Between a robot's slewing ring and its load plate, this part lifts the plate clear of the deck and turns with it. Datum: the top of the ring's inner race, and its axis. 200 a year.

- Race: face from 368 to 408 mm diameter, M8 threads at twelve places on a 388 mm circle, the first at 15°. Two 6 mm dowels at (±194, 0) go on into the load plate; their distance scatters by ±0.45 mm.
- Load: 10.1 kN downward, 250 N·m of turning, 450 N·m at its peak.
- At the lowest position, screw heads on the deck reach 18 mm above datum. The load plate must clear them by 1.5 mm.
- Four fixed caps, up to 9 mm above datum then, leave 227 mm radius free.
- The deck's hole is 460 mm across; no gap may open and close on a finger as the lift moves.
- A guard ring, 450 mm across like the slewing ring, hangs below from six M4 screws on a 430 mm circle.

The deck's screw heads ask for at least 18 + 1.5 = 19.5 mm, so a standard 20 mm plate sets the height with no facing. The load is pure pressure on the race, far below what 6061 bears.

The outside is 450 mm. That leaves an even 5 mm to the deck's hole at every height, and 2 mm to the fixed caps. A narrower ring would open a wide groove at the deck's edge as the lift comes down, which closes again as the slewing ring rises into the hole. The bore is 360 mm, so the middle stays open and the race's face is covered.

It is a flat ring, so the laser cuts it and a jig guides the drill for twelve 9 mm holes. One dowel gets a reamed hole. The other gets a milled slot of 8 by 6.04 mm, which takes up the scatter. Six blind M4 threads in the underside hold the guard ring.

The part in FreeCAD (millimetres):

```python
"""Table spacer."""

from math import atan2, cos, degrees, radians, sin

import FreeCAD as App
import Part
from FreeCAD import Vector

PLATE_T = 20
RING_D = 450
RING_OUTER_PCD = 430
RING_INNER_PCD = 388
RING_BOLTS = 12
GUARD_SCREWS = 6
GUARD_TAP = 10
DOWEL_D = 6
DOWEL_SLOT_L, DOWEL_SLOT_W = DOWEL_D + 2, DOWEL_D + 0.04  # of two dowels the first places a piece; the second, in a slot that points at the first, only clocks it
CLEAR = {3: 3.4, 4: 4.5, 5: 5.5, 6: 6.6, 8: 9, 10: 11}  # ISO 273
PITCH = {3: 0.5, 4: 0.7, 5: 0.8, 6: 1, 8: 1.25, 10: 1.5}


def circle_of(d, count, start=0):
    return [Vector(d / 2 * cos(radians(start + 360 * k / count)), d / 2 * sin(radians(start + 360 * k / count)), 0) for k in range(count)]


def holes(d, points):
    """Round holes through the plate."""
    return [Part.makeCylinder(d / 2, PLATE_T, p) for p in points]


def dowel_angle(dowels):
    """The direction from the second dowel to the first."""
    first, second = dowels
    return degrees(atan2(first.y - second.y, first.x - second.x))


def dowel_seats(dowels):
    """A hole for the first dowel and a slot for the second."""
    r = DOWEL_SLOT_W / 2
    x = DOWEL_SLOT_L / 2 - r
    outline = Part.Wire([
        Part.LineSegment(Vector(-x, -r, 0), Vector(x, -r, 0)).toShape(),
        Part.Arc(Vector(x, -r, 0), Vector(x + r, 0, 0), Vector(x, r, 0)).toShape(),
        Part.LineSegment(Vector(x, r, 0), Vector(-x, r, 0)).toShape(),
        Part.Arc(Vector(-x, r, 0), Vector(-x - r, 0, 0), Vector(-x, -r, 0)).toShape(),
    ])
    slot = Part.Face(outline).extrude(Vector(0, 0, PLATE_T))
    slot.rotate(Vector(0, 0, 0), Vector(0, 0, 1), dowel_angle(dowels))
    slot.translate(dowels[1])
    return holes(DOWEL_D, dowels[:1]) + [slot]


def tapped(d, depth, point):
    """A blind thread up from the point, with its run-out."""
    thread = Part.makeCylinder(d / 2, depth, point)
    core = Part.makeCylinder(round(d - PITCH[d], 1) / 2, depth + 3 * PITCH[d], point)
    return thread.fuse(core).removeSplitter()


RING_INNER = circle_of(RING_INNER_PCD, RING_BOLTS, 180 / RING_BOLTS)
TABLE_DOWELS = circle_of(RING_INNER_PCD, 2)
GUARD_HOLES = circle_of(RING_OUTER_PCD, GUARD_SCREWS)


def make_table_spacer():
    """As wide as the slewing ring, so that no gap in the deck opens and closes on a finger."""
    spacer = Part.makeCylinder(RING_D / 2, PLATE_T)
    cuts = holes(RING_INNER_PCD - 28, [Vector(0, 0, 0)])
    cuts += holes(CLEAR[8], RING_INNER)
    cuts += dowel_seats(TABLE_DOWELS)
    cuts += [tapped(4, GUARD_TAP, p) for p in GUARD_HOLES]
    return spacer.cut(cuts)


result = make_table_spacer()
Part.show(result)
```
